- A service door on the back of a robot is opened often. This part, one on each side of the doorway, gives its screws something to hold in.
- The door is 1.5 mm sheet and lies on the outside of a 3.2 mm ABS wall.
- Each side has four M4 × 10 screws in a vertical row, 220 mm apart, 10 mm outside the doorway's edge.
- Nobody can hold a nut behind the wall once the door is on.
- The wall's inside is flat for 22 mm from the doorway's edge, then curves away.
- Load: the door's 1 kg, and a hand's pull of 100 N at one screw.
- 200 a year.

Threads in 3.2 mm of ABS would wear out with an often opened door, and loose nuts can't be held. One steel strip with all four threads, bonded to the inside of the wall, solves both.

It is laser-cut from 3 mm S235, tapped M4 and zinc-plated. Three millimetres gives just over four turns of thread, enough for a 100 N pull. The screws pass 4.7 mm of door and wall, so the remaining 5.3 mm goes right through the strip.

At 16 mm wide, centred on the screws, it keeps 2 mm back from the doorway's edge and stays on the flat. It is 680 mm long, which leaves 10 mm beyond the end holes. The screws' pull presses the strip against the wall, so the bond only has to keep it in place while the door is off.

CAD program (FreeCAD, mm):

```python
"""Nut strip. Bonded inside the shell beside the doorway."""

import FreeCAD as App
import Part
from FreeCAD import Vector

DOOR_SCREWS = (115, 220)
NUT_STRIP = (16, 680, 3)

NUT_STRIP_HOLES = [Vector(0, k * DOOR_SCREWS[1], 0) for k in (-1.5, -0.5, 0.5, 1.5)]


def pierce(shape, places, d, depth):
    """A hole that also starts clear of the face."""
    return shape.cut([Part.makeCylinder(d / 2, depth + 2, p - Vector(0, 0, depth + 1)) for p in places])


def rounded(w, h, t, r):
    """A plate with rounded corners, its top face at z = 0."""
    plate = Part.makeBox(w, h, t, Vector(-w / 2, -h / 2, -t))
    corners = [e for e in plate.Edges if abs(e.CenterOfMass.z + t / 2) < 1e-6]
    return plate.makeFillet(r, corners)


strip = rounded(*NUT_STRIP, 3)
strip = pierce(strip, NUT_STRIP_HOLES, 4, NUT_STRIP[2])

result = strip
Part.show(result)
```
